The height of a walking trainer is set at its posts. This is the inner member of a front post: fixed in the upper tube, sliding in the lower one. Yearly need: 200.

Heights are from the upper tube's lower end. Both tubes are 25 mm square with a 20.4 mm square bore.
- Upper tube: M5 cross bolts run side to side, 15 and 38 mm above the datum.
- Lower tube, in the middle setting: its mouth is 121 mm below the datum and its bore is closed 403 mm below. Two 6 mm pins run fore and aft, 132 and 169.5 mm below.

The lower tube must move 112.5 mm nearer and 100 mm further away, in steps of 12.5 mm, with both pins in at every step. The post carries 1 kN down and 54 N m of sideways bending at the mouth. Helpers slide it by hand, indoors.

Sliding by hand rules out paint, which would scrape off, and bare steel would rust. I use solid 7075-T6 bar, 20 mm square, with 0.2 mm of play a side. Being solid, it gives each pin 20 mm of bearing: even 1 kN on one pin is only 8 MPa.

The settings fix the holes. Together the two pins need every 12.5 mm step from 19.5 to 269.5 mm below the datum, so there are 21 holes of 6.2 mm. They run fore and aft through the middle of the bar, where sideways bending stresses it least: with the corners rounded to 2.5 mm, 54 N m over 1,246 mm³ is 43 MPa.

The bar runs from 50 mm above the datum to 280 mm below, 330 mm in all. In the lowest setting that leaves 10 mm to the closed end of the bore. It is sawn to length, and a jig drills the holes and the two 5.2 mm bolt holes.

CAD program (OpenSCAD, mm):

```openscad
// Front inner post. z runs up, and the upper tube's lower end is at z = 680; x is side to side and y fore and aft.

$fn = 96;

INNER_SQUARE = [20, 20];
INNER_SQUARE_R = 2.5;
INNER_POST_TOP = 730;
FRONT_POST_FOOT = 400;
POST_BOLTS = [695, 718];
BOLT_HOLE = 5.2;
PIN_HOLE = 6.2;
HEIGHT_PITCH = 12.5;
HEIGHT_PINS = [548, 548 - 3 * HEIGHT_PITCH];

module section(size, r) {
    offset(r = r)
        square([size[0] - 2 * r, size[1] - 2 * r], center = true);
}

// The part with holes right through it, across its z axis.
module cross_holes(d, heights, along = "X", reach = 100) {
    difference() {
        children();
        for (z = heights)
            translate([0, 0, z])
                rotate(along == "X" ? [0, 90, 0] : [90, 0, 0])
                    cylinder(d = d, h = reach, center = true);
    }
}

module length_of(size, r, start, end) {
    translate([0, 0, start])
        linear_extrude(height = end - start)
            section(size, r);
}

foot = FRONT_POST_FOOT;

heights = [
    for (k = [-20:9])
        let (z = HEIGHT_PINS[0] + k * HEIGHT_PITCH)
            if (z > foot + 10) z
];

cross_holes(BOLT_HOLE, POST_BOLTS)
    cross_holes(PIN_HOLE, heights, "Y")
        length_of(INNER_SQUARE, INNER_SQUARE_R, foot, INNER_POST_TOP);
```
